This part locks a bearing-setting nut on a 10 mm shaft end so it cannot creep. Radii are from the shaft's axis.

- Shaft: keyway 3 mm wide, floor at radius 4
- Nut: M10 × 0.5, flat face 12.6 mm across, then a 45° cone out to 15.5 mm; four slots 3 mm wide, open at the rim, bottoms at radius 5.9
- On the other side: a flat spacer, 18.4 mm across
- Housing bore around it: 19 mm
- From the spacer to the open end of the bore: 3.2 mm, of which the nut takes 2.4 mm
- Load: 70 N clamping
- The nut is set first, then locked from the open end with a thin blade; it may back off by 0.03 mm at most
- 1,000 pieces a year

The lock must be formed after the nut is set, so the sheet has to bend again without cracking: DC01, 0.3 mm thick, laser-cut, with its tabs raised over a mandrel.

Five tabs against the nut's four slots line up every 360/20 = 18°. On a 0.5 mm pitch that is 0.025 mm of backing off, inside the limit. Four tabs would line up only every 90°, or 0.125 mm.

The tabs are 2 mm wide for the 3 mm slots. They come raised 45° along the nut's cone, so a blade gets behind the chosen one and pushes it upright, 1.65 mm deep into its slot.

The ring is 12.8 mm across, just covering the nut's flat face. An inner key 2.6 mm wide reaches to radius 4.2, leaving 0.2 mm over the keyway's floor.

CAD program (CadQuery, mm):

```python
"""Tab washer. One tab is pushed upright, into a slot of the nut, once the bearings are set."""

from math import cos, radians, sin
import cadquery as cq

REAR_BEARING = (10, 19, 12.9)
WASHER_PLAY = 0.2
TAB_T, TAB_RING_D, TAB_COUNT, TAB_W, TAB_R = 0.3, 12.8, 5, 2, 8.5
TAB_ROOT, TAB_BEND_R, TAB_K, TAB_RAISE = 6.5, 0.3, 0.38, 45  # the tabs come raised, so that a blade gets behind them
TAB_KEY_W = 2.6
TAB_KEY_R = 4.2
JOURNAL_D = REAR_BEARING[0]
WASHER_BORE = JOURNAL_D + WASHER_PLAY


def tab_bend(angle):
    """The flat length that a tab's bend takes."""
    return radians(angle) * (TAB_BEND_R + TAB_K * TAB_T)


def bent_tab(angle):
    """A tab on +x, bent toward the nut."""
    length = TAB_R - TAB_ROOT - tab_bend(angle)
    inner, outer = TAB_BEND_R, TAB_BEND_R + TAB_T
    mid_ring = (WASHER_BORE + TAB_RING_D) / 4

    def at(r, turn, along=0):
        a = radians(turn)
        return (
            TAB_ROOT + r * sin(a) + along * cos(a),
            -TAB_BEND_R + r * cos(a) - along * sin(a),
        )

    return (
        cq.Workplane("XZ")
        .moveTo(mid_ring, 0)
        .lineTo(TAB_ROOT, 0)
        .threePointArc(at(inner, angle / 2), at(inner, angle))
        .lineTo(*at(inner, angle, length))
        .lineTo(*at(outer, angle, length))
        .lineTo(*at(outer, angle))
        .threePointArc(at(outer, angle / 2), (TAB_ROOT, TAB_T))
        .lineTo(mid_ring, TAB_T)
        .close()
        .extrude(TAB_W / 2, both=True)
    )


first_tab = 90

# the key runs on into the ring
key = (
    cq.Workplane("XY")
    .center(WASHER_BORE / 2, 0)
    .rect(2 * (WASHER_BORE / 2 - TAB_KEY_R), TAB_KEY_W)
    .extrude(TAB_T)
)

result = (
    cq.Workplane("XY")
    .circle(TAB_RING_D / 2)
    .circle(WASHER_BORE / 2)
    .extrude(TAB_T)
    .union(key)
)
for k in range(TAB_COUNT):
    tab = bent_tab(TAB_RAISE if k else first_tab)
    result = result.union(tab.rotate((0, 0, 0), (0, 0, 1), 360 * k / TAB_COUNT))
```
